An elbow on a desktop arm is a half-lap of two Ø26 bars. This is the forearm's half, which holds the hinge pin. Origin on the hinge axis at the bar's centre, x toward the forearm, z along the hinge; mm.

- The other half has a round end Ø26 and its lap face at z −4. Its shoulder stands 13.5 from the hinge axis and is slanted 30° on the +y side. The joint folds 90° toward −y and 120° toward +y.
- A friction washer, 11 × 16 × 1, runs against that face.
- The pin is Ø8.03, held tight, its end at z −11; it must not show outside.
- A Ø1 lead with a 4 × 1.3 plug comes from a ring groove of radius 10.35 in the other half, and goes on into the forearm.
- Forearm: seam at x 25.5, socket Ø20 H7 × 4.7 deep, four M2.5 set screws at x 28, on the diagonals.
- Loads: 3.4 N m across the pin, 121 N along it.
- Quantity 100 a year, for indoor use.

Two flat-shouldered Ø26 bars would meet at 92°, short of the 120° fold. The shoulder is therefore flat on one side and slanted 30° on the other, both faces 13.5 mm from the hinge axis. The slant runs out 2.4 mm before the seam.

The blank is turned from 6061-T6 with its Ø19.97 spigot, then milled from the lap side only, so the outside stays whole. The lap face lies at z −4.3. A Ø16.4 recess 0.7 mm deep holds the washer and leaves it 0.3 mm proud, which keeps the laps apart.

The pin's blind bore is 6 mm deep with 2 mm of metal beyond on the axis and 1.4 mm at its edges, where the bar curves away. About 5.1 mm grips fully, so the sideways load presses its edge at 6 × 3,390 / (8 × 5.1²) = 98 MPa, well below the alloy's yield.

A curved slot with a level floor, 4.1 mm deep, lets the lead down into a Ø4.6 hole along the bar, which passes the plug. Four dimples on the spigot seat the set screws.

CAD program (CadQuery, mm):

```python
"""Lower elbow knuckle."""

import math
import cadquery as cq

LINK_R = 13
SEAM, LEAD_IN, FIT = 0.15, 0.3, 0.015  # edge break at a seam, lead-in chamfer, radial play of an H7/g6 spigot
SOCKET_R = 10
SPIGOT_L = 4.5
SPIGOT_BORE_D = 14
SET_L = 3
SET_SUNK = 0.4
SET_BACK = 2.5
SET_ANGLES = (45, 135, 225, 315)
DIMPLE_D, SET_TIP_R = 2.75, 0.95  # each set screw seats in a drilled dimple, which clocks the link
FOREARM_SEAM = 25.5
ELBOW_SLANT = 30
FAR = 45  # beyond any knuckle
LAP, LAP_GAP = 4, 0.3  # the thick half reaches LAP past the link's middle
THIN_FACE = -LAP - LAP_GAP
WASHER_T = 1  # friction washers
WASHER_SEAT, WASHER_PLAY = -LAP - WASHER_T, 0.4  # each lies in a recess of the thin half
LOOP_W = 2.3
RAMP_DEEP, MOUTH_D, MOUTH_DEEP = 4.1, 5, 5.2  # where the harness dives into the thin half
WAY_D = 4.6
WAY_OUT = (0, -7.1)
BUSH_BORE = 8  # the diameter of the pin's bore
CLEAR = 13.5
PIN_FOOT = -11
WASHER_D = 16
LOOP_R = 10.35
RAMP = -35

END = FOREARM_SEAM + SPIGOT_L
FLOOR = FOREARM_SEAM - 3.5


def polar(r, angle):
    return r * math.cos(math.radians(angle)), r * math.sin(math.radians(angle))


def arc_slot(plane, r, span, width):
    inner, outer = r - width / 2, r + width / 2
    middle = (span[0] + span[1]) / 2
    (x0, y0), (x1, y1) = polar(r, span[0]), polar(r, span[1])
    (u0, v0), (u1, v1) = polar(width / 2, span[0] - 90), polar(width / 2, span[1] + 90)
    return (
        plane.moveTo(*polar(outer, span[0]))
        .threePointArc(polar(outer, middle), polar(outer, span[1]))
        .threePointArc((x1 + u1, y1 + v1), polar(inner, span[1]))
        .threePointArc(polar(inner, middle), polar(inner, span[0]))
        .threePointArc((x0 + u0, y0 + v0), polar(outer, span[0]))
        .close()
    )


# From the link's nose to the end of its spigot
spigot_r = SOCKET_R - FIT
knuckle = (
    cq.Workplane("XY")
    .polyline([
        (-LINK_R, 0),
        (-LINK_R, LINK_R),
        (FOREARM_SEAM - SEAM, LINK_R),
        (FOREARM_SEAM, LINK_R - SEAM),
        (FOREARM_SEAM, spigot_r),
        (END - LEAD_IN, spigot_r),
        (END, spigot_r - LEAD_IN),
        (END, 0),
    ])
    .close()
    .revolve(360, (0, 0, 0), (1, 0, 0))
)

# What is cut off the tongue's end
nose_waste = (
    cq.Workplane("XY", origin=(0, 0, -LINK_R - 1))
    .moveTo(0, LINK_R)
    .threePointArc((-LINK_R, 0), (0, -LINK_R))
    .lineTo(0, -LINK_R - 2)
    .lineTo(-LINK_R - 2, -LINK_R - 2)
    .lineTo(-LINK_R - 2, LINK_R + 2)
    .lineTo(0, LINK_R + 2)
    .close()
    .extrude(2 * LINK_R + 2)
)
knuckle = knuckle.cut(nose_waste)

# What is cut away beside the tongue; its shoulder is flat and slanted on one side
crease = CLEAR * math.tan(math.radians(ELBOW_SLANT / 2))
lap_waste = (
    cq.Workplane("XY", origin=(0, 0, THIN_FACE))
    .polyline([
        (CLEAR, -FAR / 2),
        (CLEAR, -crease),
        (CLEAR + (FAR / 2 + crease) * math.tan(math.radians(ELBOW_SLANT)), FAR / 2),
        (-FAR / 2, FAR / 2),
        (-FAR / 2, -FAR / 2),
    ])
    .close()
    .extrude(LINK_R + 1 - THIN_FACE)
)
knuckle = knuckle.cut(lap_waste)

# Washer recess and pin bore
thin_face = cq.Workplane("XY", origin=(0, 0, THIN_FACE))
washer_recess = thin_face.circle((WASHER_D + WASHER_PLAY) / 2).extrude(WASHER_SEAT - THIN_FACE)
pin_bore = (
    cq.Workplane("XZ")
    .polyline([
        (0, WASHER_SEAT),
        (BUSH_BORE / 2 + LEAD_IN, WASHER_SEAT),
        (BUSH_BORE / 2, WASHER_SEAT - LEAD_IN),
        (BUSH_BORE / 2, PIN_FOOT),
        (0, PIN_FOOT),
    ])
    .close()
    .revolve(360, (0, 0, 0), (0, 1, 0))
)
knuckle = knuckle.cut(washer_recess).cut(pin_bore)

# Where the harness leaves the ring groove for the hole along the thin half
ramp = arc_slot(cq.Workplane("XY", origin=(0, 0, THIN_FACE)), LOOP_R, (RAMP, 0), LOOP_W).extrude(-RAMP_DEEP)
mouth = cq.Workplane("XY", origin=(LOOP_R, 0, THIN_FACE)).circle(MOUTH_D / 2).extrude(-MOUTH_DEEP)
way = cq.Workplane("YZ", origin=(END, *WAY_OUT)).circle(WAY_D / 2).extrude(LOOP_R - END)
knuckle = knuckle.cut(ramp).cut(mouth).cut(way)

spigot_bore = cq.Workplane("YZ", origin=(END, 0, 0)).circle(SPIGOT_BORE_D / 2).extrude(FLOOR - END)
knuckle = knuckle.cut(spigot_bore)

# How deep the drill's full diameter goes for the set screw's tip to seat in its cone
drill_slope = math.tan(math.radians(59))
dimple_depth = SET_SUNK + SET_L - (LINK_R - SOCKET_R) - (DIMPLE_D / 2 - SET_TIP_R) / drill_slope
dimple_x = END - SPIGOT_L + SET_BACK
dimple = (
    cq.Workplane("XY")
    .polyline([
        (dimple_x, SOCKET_R + 1),
        (dimple_x + DIMPLE_D / 2, SOCKET_R + 1),
        (dimple_x + DIMPLE_D / 2, SOCKET_R - dimple_depth),
        (dimple_x, SOCKET_R - dimple_depth - DIMPLE_D / 2 / drill_slope),
    ])
    .close()
    .revolve(360, (dimple_x, 0, 0), (dimple_x, 1, 0))
)
for angle in SET_ANGLES:
    knuckle = knuckle.cut(dimple.rotate((0, 0, 0), (1, 0, 0), angle))

result = knuckle
```
